- Fills the gap between a robot's wrist and the left prong of the fork that holds it, so that chips and dust stay away from the bearing there.
- Datum: middle plane of the fork, measured along the wrist's axis.
- Wrist side: a machined face at 42, Ø100, turning ±120° at up to 300° a second.
- Prong side: a machined, fixed face at 53.5, Ø72.
- Through the middle: a fixed stub, Ø49.97.
- The ring goes in sideways before the stub is pushed through, and the stub alone keeps it in place.
- No load but its own weight; it must not brake the wrist.
- Runs dry, in coolant mist. 150 a year.

With 11.5 mm between the faces and no load to carry, a loose spacer ring is enough. It is acetal, which slides dry on aluminium and hardly swells in coolant, and it is turned from bar.

The ring is 10.9 thick. That leaves 0.3 mm on each side: narrow enough to keep chips out, wide enough that the ring is never clamped and takes no torque from the wrist. Fine dust can still creep in, so the bearing behind it should have its own seals.

The bore is 50.1, 0.13 over the stub, so the ring hangs centred and is free to turn with either face. The outside is Ø95. It stays 2.5 mm inside the edge of the wrist's face, where nothing can catch it, and covers the prong's machined face completely.

The part in build123d (millimetres):

```python
"""Dust ring. Its axis is the wrist's; z = 0 is its face on the prong's side, 53.2 from the middle plane of the fork, and z points to the wrist."""

from typing import NamedTuple
from build123d import *

PX = (1, 0, 0)
PY = (0, 1, 0)
PZ = (0, 0, 1)
LEAD_IN = 0.5  # chamfer of bores and spigots
PRONG_PAD_Y = 53.5
DUST_PLAY = 0.3
EAR_OUT = 42


class Reducer(NamedTuple):
    """A sealed strain-wave unit. Its axis is z, the face of its ring z = 0, its housing above."""
    d: float
    length: float
    ring_d: float
    ring_h: float
    boss_d: float
    boss_h: float
    shaft_d: float
    bore: float
    front: float  # the hollow shaft stands out of the ring
    back: float  # and out of the housing
    ring_pcd: float
    ring_n: int
    pcd: float
    n: int
    screw: int
    shaft_pcd: float

    @property
    def top(self):
        return self.ring_h + self.length


FLAT_20 = Reducer(95, 14, 70, 5, 50, 2, 30, 21, 7, 5, 62, 8, 84, 12, 3, 25.5)


def level(z):
    return Plane.XY.offset(z)


def at(point, way=PZ, x_dir=None):
    """The place at a point with its z along way."""
    return Location(Plane(point, x_dir=x_dir or (PY if way[0] else PX), z_dir=way))


def block(x=(-900, 900), y=(-900, 900), z=(-900, 900)):
    return Solid.make_box(x[1] - x[0], y[1] - y[0], z[1] - z[0], Plane((x[0], y[0], z[0])))


def spun(*points):
    """A body turned about z from (r, z) corners; a corner (r, z, radius) is rounded."""
    face = Face(Wire.make_polygon([(p[0], 0, p[1]) for p in points]))
    for r, z, radius in (p for p in points if len(p) == 3):
        face = face.fillet_2d(radius, [face.vertices().sort_by_distance((r, 0, z))[0]])
    return Solid.revolve(face, 360, Axis.Z)


def cut_holes(*tables):
    """Cuts holes in the part that is being built. Bores get their lead-in."""
    for h in tables:
        r = h.d / 2
        if h.kind == "seat":
            tool = Solid.make_cylinder(r, h.depth, level(-h.depth))
        elif h.kind == "bore":
            tool = spun((0, 0), (r + LEAD_IN, 0), (r, LEAD_IN), (r, h.depth), (0, h.depth))
        else:
            tool = Solid.make_cylinder(r, h.depth)
        add([at(p, h.way) * tool for p in h.mouths], mode=Mode.SUBTRACT)
        for p, run in zip(h.mouths, h.runs):
            add(at(p, h.way, run) * block((0, run.length), (-r, r), (-h.depth, 0)), mode=Mode.SUBTRACT)


def contour(steps, side):
    """(r, z) corners along turned steps (d, z0, z1), outside (1) or inside (-1), with a chamfer on each standing edge."""
    points = []
    for k, (d, z0, z1) in enumerate(steps):
        r, c = d / 2, min(LEAD_IN, (z1 - z0) * 0.3)
        low = k == 0 or (d - steps[k - 1][0]) * side > 2 * c
        high = k == len(steps) - 1 or (d - steps[k + 1][0]) * side > 2 * c
        points += [(r - side * c, z0), (r, z0 + c)] if low and d else [(r, z0)]
        points += [(r, z1 - c), (r - side * c, z1)] if high and d else [(r, z1)]
    return points


class Turned(NamedTuple):
    """Steps (d, z0, z1) of a lathe piece."""
    outside: list
    inside: list

    @property
    def section(self):
        return contour(self.outside, 1) + contour(self.inside, -1)[::-1]


def turn(steps):
    """Revolves turned steps into the part that is being built."""
    revolve(Face(Wire.make_polygon([(r, 0, z) for r, z in steps.section])), axis=Axis.Z)


J5_STUB_D = 50
DUST_RING_H = PRONG_PAD_Y - EAR_OUT - 2 * DUST_PLAY
DUST_RING = Turned([(FLAT_20.d, 0, DUST_RING_H)], [(J5_STUB_D + 0.1, 0, DUST_RING_H)])
steps = DUST_RING
tables = ()

with BuildPart() as piece:
    turn(steps)
    cut_holes(*tables)

result = piece.part
```
